Radio noise must not leak along the side seams of a small metal module case at 0 to 70 °C, and one conductive seal per side closes each seam, or 100,000 a year. The seal lies between the flat roof of the cover and the top of a tongue on the other half, 0.55 mm apart, and is stuck to the roof before the halves are closed. The tongue is 0.8 mm thick at its root and runs from 12.9 to 52.9 mm from the case's rear tip; its outer face is 8.3 mm from the centreline up to 30.3, 6.85 mm up to 39.0, then slants out to 7.8 mm at 41.8, with the cover's wall close outside it.

The seal has to touch both halves along the whole tongue in spite of casting tolerances, so it is soft: nickel-plated conductive foam. At 0.8 mm free thickness, the 0.55 mm gap squeezes it by 31%.

It is a flat strip 1.0 mm wide, laid along the cover's wall, and covers the full width of the tongue's top. It follows the tongue's steps over the full 40 mm, which leaves no joint in the run. Corners are rounded, and a die machined from solid steel cuts the outline in one stroke; bent steel rule, about 0.7 mm thick, can't follow a strip 1.0 mm wide with 0.3 mm corners at its ends. The piece is flat and alike on both faces, so turned over it fits the other side. For that it is cut without an adhesive backing, and the glue goes on the cover's roof. This glue must conduct too, or it would insulate the strip from the cover and leave the seam open to radio noise.

The part in OpenSCAD (millimetres):

```openscad
// Seam gasket.

$fn = 96;

EDGE_R = 0.3;
CORNER_R = 0.5;
PLAY = 0.1;
ROOM_X = -53.5;
ROOM_STEP = -30.3;
ROOM_END = -12.1;
WALL_Y = 8.35;
ROOM = [[-41.8, 7.85], [-39.0, 6.9], [ROOM_STEP, 6.9], [ROOM_STEP, WALL_Y]];
GASKET_W = 1.0;
GASKET_T = 0.8;

START = ROOM_X + CORNER_R + PLAY;
END = ROOM_END - CORNER_R - EDGE_R;

// A line along the inside of the cover's +y wall.
function wall(inset, start, end) = [
    [start, ROOM[0][1] - inset],
    for (p = ROOM) [p[0] + (p[0] == ROOM_STEP ? inset : 0), p[1] - inset],
    [end, WALL_Y - inset]
];

// A strip that follows that wall, and ends short of the room's corners.
function band(inset, width) =
    let (
        outer = wall(inset, START, END),
        inner = wall(inset + width, START, END)
    )
    concat(outer, [for (i = [len(inner) - 1 : -1 : 0]) inner[i]]);

// The arc of radius r that rounds corner p on the way from a to b.
function arc(a, p, b, r) =
    let (
        d1 = (p - a) / norm(p - a),
        d2 = (b - p) / norm(b - p),
        turn = atan2(cross(d1, d2), d1 * d2),
        n = sign(turn) * [-d1[1], d1[0]],
        centre = p - d1 * r * tan(abs(turn) / 2) + n * r,
        steps = ceil($fn * abs(turn) / 360)
    )
    [for (i = [0 : steps])
        let (t = turn * i / steps)
        centre - r * [n[0] * cos(t) - n[1] * sin(t), n[0] * sin(t) + n[1] * cos(t)]];

// An outline with EDGE_R at the strip's ends and CORNER_R at its bends.
function rounded(points) =
    let (count = len(points))
    [for (i = [0 : count - 1])
        let (
            p = points[i],
            r = p[0] == START || p[0] == END ? EDGE_R : CORNER_R
        )
        each arc(points[(i + count - 1) % count], p, points[(i + 1) % count], r)];

// drawn free; the shell's tongue squeezes it by a third against the cover's roof
module gasket() {
    linear_extrude(height = GASKET_T, center = true)
        polygon(rounded(band(PLAY, GASKET_W)));
}

gasket();
```
